Wires run through the middle of a robot joint while the motor shaft spins round them at 3,030 rpm. This part shields them. It turns slowly with the joint's output and carries a magnetic encoder ring at its far end.

Measured from the output face toward the motor:

- The output flange has a 17.6 bore from −5.7 to 2.1. A ledge with a 15 opening closes it at −5.7.
- The motor shaft begins at 3 and has a 19.5 bore.
- The encoder ring, 17.6 bore and 2 thick, sits at 99 and will be bonded.
- A plastic bush, 17.85 bore, surrounds the end from 104.1 to 106.6, where it steps in to 15.

The wire bundle is 4.6 mm thick. Loads are only the wires' drag. Make 9,000 a year.

The room is a narrow ring between wires and spinning shaft. Drawn 6061-T6 tube, 18 outside and 15 inside, leaves 0.75 mm to the shaft all round, and its bore runs on flush with the flange's opening. Drawn stock means that only the ends need turning.

The lower end is turned to 17.66, a 0.06 mm press in the flange's 17.6 bore, and it stops on the ledge. The press is 7.2 mm long, after a 0.3 chamfer on the tube's foot and another at the bore's mouth, and has to keep about 104 mm of free tube straight. The turned length runs on to 10, so the full 18 diameter never meets the flange.

At 99 the tube steps down to 17.55. That shoulder sets the encoder ring's height, and the small gap takes the adhesive. The tube ends at 106.1, inside the bush and 0.5 mm short of its step, so the cover plate above the bush can't clamp the two together. The bush is loose by that 0.5 mm: in a joint that stands upright it rests on the tube's end and rubs there, slowly and under little more than its own weight and the wires' pull.

The part in build123d (millimetres):

```python
"""Large wire tube."""

from math import hypot
from build123d import *

class Sizes:
    """A named set of sizes."""

    def __init__(self, **sizes):
        self.__dict__.update(sizes)


LARGE = Sizes(
    name="Large", d=116, port_d=115, out=65.2, port=70.65, mouth=7.2, slide=1.6, blend=11, port_deep=46,
    rim=104, slope=19, crown=127.5, crown_tilt=3, crown_r=46, bead=3.5, lid_seat=121.1,
    m=4, pcd=100, clock=(30, 60, 90, 120, 150, 210, 240, 270, 300, 330), twist=11.5,  # the coupling
    washer=8, washer_t=0.8, coupling_length=10, pilot=88, hub=89, lock_length=16,
    gear=25, gear_d=110, gear_pcd=102, gear_screws=12, gear_length=35,  # strain wave unit
    spline_d=85, spline_pcd=77, spline_screws=16, spline_length=25, spline_head=3.5, brim_bore=90, roller=7,
    spline=10, race=20, brim=41, plate=44, seat=50,  # heights in the gear
    bearing="6805", shaft=25, bearing_d=37, bearing_w=7, bearing_split=29, preload=(36.6, 20.4, 0.5, 1.3), preload_gap=0.9, grip=0.03,
    shaft_bore=19.5, cam_seat=28, collar=32, hub_seat=23, disc_seat=22, lip_seat=28, lip_w=4, tube=18, tube_bore=15, tube_grip=0.06,
    stator=85, stack=15, coil=5.5, coil_gap=1, gap_d=63, stator_rim=2.2, rotor_bore=51, torque=1.65, amps=8.9,  # frameless motor
    star=79.5, star_t=1.5, star_bore=30, star_root=18.5, star_knee=38, star_tip=45, spokes=2, spoke=(8, 4, 1.8), spoke_fillet=10, spoke_spread=29,  # brake star
    wave=1.6, wave_d=38, waves=3, wave_t=0.5, wave_free=3.2, wave_force=140,  # its nested washers: the joint slips at 175 to 235 N m
    clip_t=1.5, clip_groove=28.6, clip_w=3.5, clip_lug=5, clip_edge=2.1,  # DIN 471
    brake_at=210, pin_r=48, pin=5, pin_deep=17.5, pin_collar=10, pin_neck=3.5, solenoid_r=45, stroke=3,
    board=89, board_d=107, board_hole=28, post_r=49.5, posts=(45, 135, 225, 315), post_w=8,
    disc=76, key_at=234, head_at=180, ring=40, reader_at=90, ribs=(60, 75, 90, 105, 120, 240, 255, 270, 285, 300),
    plug_r=45.5, shaft_plug=-25, port_plug=25, motor_plug=154, leads_at=112, reader_plug=(14, 35.5), horn_r=3, notch_r=50.5, trunk=4.2,
    rated=108, peak=150,  # 1.65 N m x 101 x 0.65, which is also the gear's limit for the average torque
)
SMALL = Sizes(
    name="Small", d=75, port_d=74.2, out=47.3, port=47.35, mouth=8.5, slide=2.6, blend=9, port_deep=29,
    rim=72.5, slope=21, crown=103, crown_tilt=0, crown_r=29, bead=4.5, lid_seat=96.1,
    m=3, pcd=62, clock=tuple(22.5 + 45 * k for k in range(8)), twist=15,  # the coupling
    washer=6, washer_t=0.5, coupling_length=8, pilot=54, hub=53, lock_length=12,
    gear=14, gear_d=70, gear_pcd=64, gear_screws=8, gear_length=25,  # strain wave unit
    spline_d=50, spline_pcd=44, spline_screws=8, spline_length=16, spline_head=1.5, brim_bore=56, roller=4,
    spline=7, race=13, brim=28, plate=30.5, seat=34.5,  # heights in the gear
    bearing="6802", shaft=15, bearing_d=24, bearing_w=5, bearing_split=18.1, preload=(23.7, 14.3, 0.4, 0.9), preload_gap=0.65, grip=0.022,
    shaft_bore=11, cam_seat=17, collar=20, hub_seat=14, disc_seat=13, lip_seat=18, lip_w=3, tube=10, tube_bore=8, tube_grip=0.03,
    stator=50, stack=8, coil=4, coil_gap=2, gap_d=35, stator_rim=1.6, rotor_bore=26, torque=0.25, amps=1.4,  # frameless motor
    star=54.5, star_t=1.5, star_bore=18, star_root=12, star_knee=23, star_tip=27, spokes=4, spoke=(5.5, 3.2, 1.8), spoke_fillet=4, spoke_spread=25,  # brake star
    wave=1.55, wave_d=25, waves=2, wave_t=0.25, wave_free=3, wave_force=55,  # its nested washers: the joint slips at 30 to 41 N m
    clip_t=1.2, clip_groove=17, clip_w=2.4, clip_lug=3.9, clip_edge=1.5,  # DIN 471
    brake_at=225, pin_r=29.5, pin=4, pin_deep=12, pin_collar=9, pin_neck=2.5, solenoid_r=26.5, stroke=2.5,
    board=63, board_d=68, board_hole=18, post_r=30.8, posts=(67.5, 180, 292.5), post_w=6,
    disc=38, key_at=160, head_at=122, ring=22, reader_at=180, ribs=(),
    plug_r=27, shaft_plug=262, port_plug=40, motor_plug=-45, leads_at=-11, reader_plug=(-24, -8), horn_r=1.7, notch_r=31.5, trunk=2.2,
    rated=11, peak=28,
)
BOND = 0.05
SKIRT = 6.5
BOARD_T = 1.6
STANDOFF = 15
LID_STANDOFF = 10
COVER_T = 1.5
RING_UP = 8.4
TUBE_FLOOR = 0.8
SHIM_T = 0.5
for _j in (LARGE, SMALL):
    _j.stack_from = _j.seat + _j.coil_gap + _j.coil
    _j.stack_to = _j.stack_from + _j.stack
    _j.sleeve = _j.stack_to + 2  # top of the stator's sleeve
    _j.clip = _j.star + _j.star_t + _j.wave + (_j.waves - 1) * _j.wave_t + SHIM_T
    _j.parts = _j.board + BOARD_T
    _j.cover = _j.parts + STANDOFF
    _j.lid_boss = _j.cover + COVER_T + LID_STANDOFF
    _j.cap = _j.star + _j.star_t + 2  # top of the released brake pin
    _j.gear_clock = tuple((k + 0.5) * 360 / _j.gear_screws for k in range(_j.gear_screws))
    _j.spline_clock = tuple((k + 0.5) * 360 / _j.spline_screws for k in range(_j.spline_screws))


def corners(profile):
    """(radius, z) of a closed turned profile, given as (diameter, z) or (diameter, z, chamfer)."""
    out = []
    for before, here, after in zip(profile[-1:] + profile[:-1], profile, profile[1:] + profile[:1]):
        r, z = here[0] / 2, here[1]
        if len(here) == 2:
            out.append((r, z))
            continue
        for other in (before, after):
            dr, dz = other[0] / 2 - r, other[1] - z
            out.append((r + here[2] * dr / hypot(dr, dz), z + here[2] * dz / hypot(dr, dz)))
    return out


def half_section(profile):
    with BuildSketch(Plane.XZ) as section:
        Polygon(*corners(profile), align=None)
    return section.sketch


def wire_tube_profile(j):
    foot, step, top, seat = TUBE_FLOOR - SKIRT, j.parts + RING_UP, j.cover + 0.5, ring_bore(j) + j.tube_grip
    return [(j.tube_bore, foot), (seat, foot, 0.3), (seat, j.spline), (j.tube, j.spline), (j.tube, step),
            (ring_bore(j) - BOND, step), (ring_bore(j) - BOND, top, 0.3), (j.tube_bore, top)]


def ring_bore(j):
    return j.tube - 0.4


j = LARGE
profile = wire_tube_profile(j)

with BuildPart() as piece:
    revolve(half_section(profile), Axis.Z)

result = piece.part
```
